- One rail for six places across a robot cell built of 40 mm slotted profiles: two low stretchers, one support under the table top, two roof rails and one rail for the optics.
- In five places it fits between posts or rails 1,220 mm apart, which are drilled for M8 at its core.
- Under the table top, four wood screws pass upwards through it, 100 and 480 mm each side of the middle.
- The optics rail holds a 3.2 kg projector on two M8 threads 100 mm each side of the middle, and a camera 480 mm each side. It hangs from slot nuts.
- A person may lean on the table with 500 N at mid-span.
- 9,000 a year.

Six rails of the same length would differ only in their holes. Table screws and optics use the same spacing, so one drilling serves all, and no rail can be fitted in the wrong place. The four that need no holes simply carry them.

The rail is a 40 × 40 slotted profile in 6063-T6, sawn to 1,220 mm and anodised. Its section has about 12 cm⁴, so 500 N at mid-span bends it 500 × 1,220³ / (48 × 70,000 × 120,000) = 2.3 mm with free ends, and less with bolted ones.

Both ends have the core tapped M8, 26 mm deep. The four cross holes are 9 mm and run through the middle of the slots.

The part in CadQuery (millimetres):

```python
"""Cross rail."""

import cadquery as cq

P, SLOT, LIP, SLOT_W, SLOT_DEEP, CORE = 40, 8, 4.5, 20, 12, 6.8  # slotted profile
TABLE_HALF = 650
EDGE_Y = TABLE_HALF - P / 2
CROSS_L = 2 * EDGE_Y - P
RAIL_HOLES = (100, 480)
BOLT_CLEAR = 9
END_M, END_DEEP = 8, 26
VOID_IN, VOID_OUT = 12.5, 18  # corner voids, from the middle of the profile

# Half of a slot as (offset from its middle, depth), then the whole slot
slot = [(SLOT / 2, 0), (SLOT / 2, LIP), (SLOT_W / 2, LIP), (SLOT_W / 2, LIP + 2.5), (SLOT / 2 + 1, SLOT_DEEP)]
slot = [(-u, v) for u, v in slot] + slot[::-1]

# Two sides of the outline; the other two are the same, turned by 180 degrees
h = P / 2
half = [(-h, -h), *[(u, v - h) for u, v in slot], (h, -h), *[(h - v, u) for u, v in slot]]
outside = half + [(-u, -v) for u, v in half]

bar = (
    cq.Workplane("XY")
    .polyline(outside)
    .close()
    .rarray(VOID_IN + VOID_OUT, VOID_IN + VOID_OUT, 2, 2)
    .rect(VOID_OUT - VOID_IN, VOID_OUT - VOID_IN)
    .moveTo(0, 0)
    .circle(CORE / 2)
    .extrude(CROSS_L)
)

# Bolt holes across the rail
bolts = (
    cq.Workplane("YZ")
    .pushPoints([(0, CROSS_L / 2 + s * y) for y in RAIL_HOLES for s in (1, -1)])
    .circle(BOLT_CLEAR / 2)
    .extrude(P / 2 + 1, both=True)
)

# Tapped ends of the core
start = cq.Workplane("XY").circle(END_M / 2).extrude(END_DEEP)
end = cq.Workplane("XY").workplane(offset=CROSS_L).circle(END_M / 2).extrude(-END_DEEP)

result = bar.cut(bolts).cut(start).cut(end)
```
